In a disk drive, a thin spring beam carries each read-write head, and this part joins the beam to an aluminium arm. The arm's tip is 0.6 mm thick, with a 2.0 mm hole that two such joints share, one from each face. Take that hole as the datum, with x toward the head.

The arm ends at x = 1.8 mm. The beam is 0.05 mm thick and 3.6 mm wide. It starts at x = 2.1 mm, must be held rigidly up to x = 4.0 mm, where its hinge begins, and lies on the arm's side of this part. The head presses on its disk with 20 mN at x = 14.5 mm. The disk turns 0.48 mm above the arm's face. A drive has 18 heads, so 36,000,000 are needed a year.

Screws don't fit in a 0.48 mm space, so the joint is a collar that is expanded into the arm's hole by a ball pushed through it. The part is stamped from 304 stainless, which is ductile enough for this and can be spot-welded to the beam.

The plate is 0.15 mm thick and leaves 0.33 mm to the disk. It is 4.0 mm wide and runs from x = −2 to 4 mm, so it backs the beam right up to the hinge. Where it leaves the arm, the head's load bends it with 0.02 × 12.7 = 0.25 N mm. The section is 4 × 0.15² / 6 = 0.015 mm³, so the stress is 17 MPa.

Once expanded, the collar is 2.02 mm outside and 0.2 mm long. Two of them fill 0.4 mm of the 0.6 mm hole and don't meet. A collar stamped to that size would be 0.02 mm too big to enter the hole, so it is stamped 1.96 mm outside and 1.81 mm inside, and the model shows it so. The ball then widens it by 0.06 mm, about 3%, which 304 bears easily. The back corners are rounded to 1 mm.

The model, in OpenSCAD:

```openscad
// Swage plate, its collar drawn as stamped, not as expanded in the arm.

$fn = 96;

SWAGE_D = 2.0;
PLATE_W = 4.0;
PLATE_T = 0.15;
COLLAR_D = SWAGE_D - 0.04;  // enters the arm's hole; the ball then widens it to 2.02
COLLAR_H = 0.2;
HINGE_X = 4.0;
TAIL_X = -2;
TAIL_R = 1.0;
HINGE_R = 0.3;
eps = 0.01;

module plate_profile() {
    hull()
        for (side = [-1, 1]) {
            translate([TAIL_X + TAIL_R, side * (PLATE_W / 2 - TAIL_R)])
                circle(r = TAIL_R);
            translate([HINGE_X - HINGE_R, side * (PLATE_W / 2 - HINGE_R)])
                circle(r = HINGE_R);
        }
}

difference() {
    union() {
        linear_extrude(height = PLATE_T)
            plate_profile();
        translate([0, 0, -COLLAR_H])
            cylinder(d = COLLAR_D, h = COLLAR_H + PLATE_T / 2);
    }
    translate([0, 0, -COLLAR_H - eps])
        cylinder(d = COLLAR_D - PLATE_T, h = COLLAR_H + PLATE_T + 2 * eps);
}
```
